- Top joint of a drone's folding landing leg; one design serves left and right.
- Datum: hinge axis, midway between two cheeks 20 mm apart. x runs down the leg, y inboard.
- Hinge post 6 mm; two disc springs, 12.5 mm outside and 1.3 mm high together, against one cheek.
- Leg tube, 16 mm, starts at x = 11 and has a 3.4 mm hole along y at x = 17.
- Leg down: a 6 mm stop post stands at (32, 19). An M4 lock screw reaches 6.1 mm past a cheek's inner face at (30, 11.5), from opposite sides on the two legs.
- Leg folded 70° outward: a flat roof, 8.9 mm above the axis, stops it.
- A 3 mm bolt tip, midway between the cheeks, moves relative to the leg from (-5.1, -9.0) to (6.7, -7.9).
- Landing: 7.9 N m outward about the hinge, or 6.5 N m across it.
- Outdoors, 40 a year.

Forty pieces with a socket, a lug and a relief in different directions point to powder-printed PA12.

The tube sits in a 16.2 mm socket reaching to x = 37, inside a slim 19 mm sleeve, and an M3 through bolt keeps it there. The inboard half widens to a block 19.7 mm across that fills the space between the cheeks. That width resists the 6.5 N m of a nose-up landing.

The block's lug ends at y = 16, exactly where the stop post's surface lies. The lock screw is 32 mm from the hinge, so 7.9 N m becomes 245 N. The hole's lead-in and the screw's bevelled tip take 0.5 mm each from the 5.8 mm in the nylon, which leaves 4 x 4.8 mm at about 13 MPa, well under the 45 MPa or so of printed PA12. Lock holes in both faces let the same piece serve either leg.

The outer shoulder meets the roof when folded. A groove 9.5 mm long and 4.4 mm wide, starting 7 mm from the axis, lets the bolt tip pass. A pocket in one face holds the springs.

CAD program (build123d, mm):

```python
"""Leg knuckle. A slim sleeve round the leg's root. Its inboard half lies between the cheeks, meets the stop and takes the lock screw."""

from build123d import *

UP = (Align.CENTER, Align.CENTER, Align.MIN)
DOWN = (Align.CENTER, Align.CENTER, Align.MAX)
M3_CLEAR = 3.4
TUBE_D = 16
HUB_GAP = 20
SPACER_D = 6
PIN_HOLE = 6.2
SPRING_OD = 12.5
SPRING_FREE = 0.85
SPRING_TRAVEL = 0.2
SPRING_FITTED = SPRING_FREE - SPRING_TRAVEL
SPRING_SEAT = HUB_GAP / 2 - 2 * SPRING_FITTED
LOCK_HOLE = 4.3
LOCK_DEPTH = 7.5
KNUCKLE_W, KNUCKLE_T, KNUCKLE_NOSE, KNUCKLE_SHOULDER, KNUCKLE_END = 20, 19.7, 8, 12, 30.4
LEG_START, LEG_SOCKET_END, LEG_SOCKET_D, LEG_BOLT_AT, SOCKET_PLAY = 11, 37, 19, 17, 0.2
LEG_LOCK, LEG_STOP, LUG_FROM = (30, 11.5), (32, 19), 24  # down the leg and inboard of it
BOLT_RELIEF = (9.5, 4, 4.4)  # a groove in the leg knuckle's outer flank, from the pivot down the leg


def knuckle_head(end):
    """The nose round the hinge post, and the pocket of the disc springs."""
    with BuildPart(mode=Mode.PRIVATE) as head:
        with BuildSketch(Plane.XY.offset(-HUB_GAP / 2)):
            Circle(KNUCKLE_NOSE)
            Polygon((0, -KNUCKLE_NOSE), (KNUCKLE_SHOULDER, -KNUCKLE_W / 2), (end, -KNUCKLE_W / 2),
                    (end, KNUCKLE_W / 2), (KNUCKLE_SHOULDER, KNUCKLE_W / 2), (0, KNUCKLE_NOSE), align=None)
            Circle(KNUCKLE_END, mode=Mode.INTERSECT)  # trims nothing on a head as short as this
            Circle(PIN_HOLE / 2, mode=Mode.SUBTRACT)
        extrude(amount=KNUCKLE_T)
        with Locations((0, 0, SPRING_SEAT)):
            Cylinder(SPRING_OD / 2 + 0.2, HUB_GAP, align=UP, mode=Mode.SUBTRACT)
        with Locations((0, 0, -HUB_GAP / 2)):
            Cone(PIN_HOLE / 2 + 0.6, PIN_HOLE / 2, 0.6, align=UP, mode=Mode.SUBTRACT)  # lead-in
    return head.part


def tube_socket(d, start, end):
    """A blind bore along x, with a lead-in."""
    with Locations(Plane.YZ.offset(start)):
        Cylinder(d / 2, end, align=UP, mode=Mode.SUBTRACT)
    with Locations(Plane.YZ.offset(end)):
        Cone(d / 2, d / 2 + 0.6, 1.2, align=DOWN, mode=Mode.SUBTRACT)


def lock_hole(depth):
    """Takes a lock screw's tip, down from the current places."""
    Cylinder(LOCK_HOLE / 2, depth, align=DOWN, mode=Mode.SUBTRACT)
    Cone(LOCK_HOLE / 2, LOCK_HOLE / 2 + 0.5, 0.5, align=DOWN, mode=Mode.SUBTRACT)  # lead-in


sleeve, lug = LEG_SOCKET_D / 2, LEG_STOP[1] - SPACER_D / 2
with BuildPart() as knuckle:
    add(knuckle_head(KNUCKLE_SHOULDER + 0.5))
    with BuildSketch():
        Polygon((KNUCKLE_SHOULDER, 0), (LEG_SOCKET_END, 0), (LEG_SOCKET_END, sleeve), (KNUCKLE_SHOULDER, sleeve), align=None)
    revolve(axis=Axis.X)
    with BuildSketch(Plane.XY.offset(-HUB_GAP / 2)) as flank:
        Polygon((KNUCKLE_SHOULDER, 1), (LEG_SOCKET_END, 1), (LEG_SOCKET_END, lug), (LUG_FROM + 2, lug), (LUG_FROM - 2, KNUCKLE_W / 2), (KNUCKLE_SHOULDER, KNUCKLE_W / 2), align=None)
        fillet(flank.vertices().group_by(Axis.Y)[-1], 3)
    extrude(amount=KNUCKLE_T)
    with Locations((LEG_BOLT_AT, 0, 0)):
        Cylinder(3.5, KNUCKLE_W + 0.4, rotation=(90, 0, 0))  # seats for the bolt
        Cylinder(M3_CLEAR / 2, 2 * KNUCKLE_W, rotation=(90, 0, 0), mode=Mode.SUBTRACT)
    tube_socket(TUBE_D + SOCKET_PLAY, LEG_START, LEG_SOCKET_END)
    with Locations(Pos(*LEG_LOCK, KNUCKLE_T - HUB_GAP / 2), Pos(*LEG_LOCK, -HUB_GAP / 2) * Rot(180, 0, 0)):
        lock_hole(LOCK_DEPTH)
    with Locations((0, 1 - KNUCKLE_NOSE)):
        Box(*BOLT_RELIEF, align=(Align.MIN, Align.MAX, Align.CENTER), mode=Mode.SUBTRACT)  # clears the bolt tip as the leg folds

result = knuckle.part
```
